- Sits in a screwed stack under the guide block of a moving carriage: block, 3 mm belt plate, this part, 3 mm carriage plate.
- It keeps the two plates 5 mm apart.
- Datum: the guide block's centre. Four M4 screws pass through on a 26 mm square.
- Two 4 mm dowels, fixed in the carriage plate, also pass through at x = ±18, y = 19. They locate the block and must not be disturbed.
- The carriage's motor stands in front, from y = -17.8 forward.
- The stack passes on 124 N of upward push from the marking tool, 25 mm to one side.
- It travels with the slide, so weight counts. 600 a year.

The part only carries pressure between two flat plates, so it can be light. In 5 mm aluminium it weighs about 26 g; in steel it would be some 75 g, all of it moved by the motor.

It is laser-cut from sheet of the right thickness and tumbled. Both faces stay as rolled, and there is nothing to machine.

The outline is 48 x 42 mm with 3 mm corners. It supports the plates well outside the 26 mm screw square, which helps against the off-centre push. The front edge stops at y = -17, just clear of the motor, and the rear edge runs back to y = 25 to surround the dowels.

All six holes are 4.5 mm. That is normal clearance for the screws, and it leaves the 4 mm dowels free, so that only the carriage plate and the block decide the alignment.

The part in OpenSCAD (millimetres):

```openscad
// Carriage spacer.

$fn = 96;

CLEAR_4 = 4.5;
BLOCK_W = 34;
BLOCK_PITCH = 26;
SPACER_T = 5;
BLOCK_DOWEL_D = 4;
BLOCK_DOWEL_PITCH = 36;
BLOCK_DOWEL_Y = (BLOCK_W + BLOCK_DOWEL_D) / 2;
STACK_W = 48;
STACK_D = 42;
HOLDER_R = 3;

// Outline of the plates that lie under a block, with holes for its screws and for the two dowels.
module stack_plate() {
    difference() {
        translate([-STACK_W / 2, -BLOCK_W / 2])
            offset(r = HOLDER_R)
                offset(delta = -HOLDER_R)
                    square([STACK_W, STACK_D]);

        for (i = [-1, 1], j = [-1, 1])
            translate([i * BLOCK_PITCH / 2, j * BLOCK_PITCH / 2])
                circle(d = CLEAR_4);

        for (side = [-1, 1])
            translate([side * BLOCK_DOWEL_PITCH / 2, BLOCK_DOWEL_Y])
                circle(d = CLEAR_4);
    }
}

linear_extrude(height = SPACER_T)
    stack_plate();
```
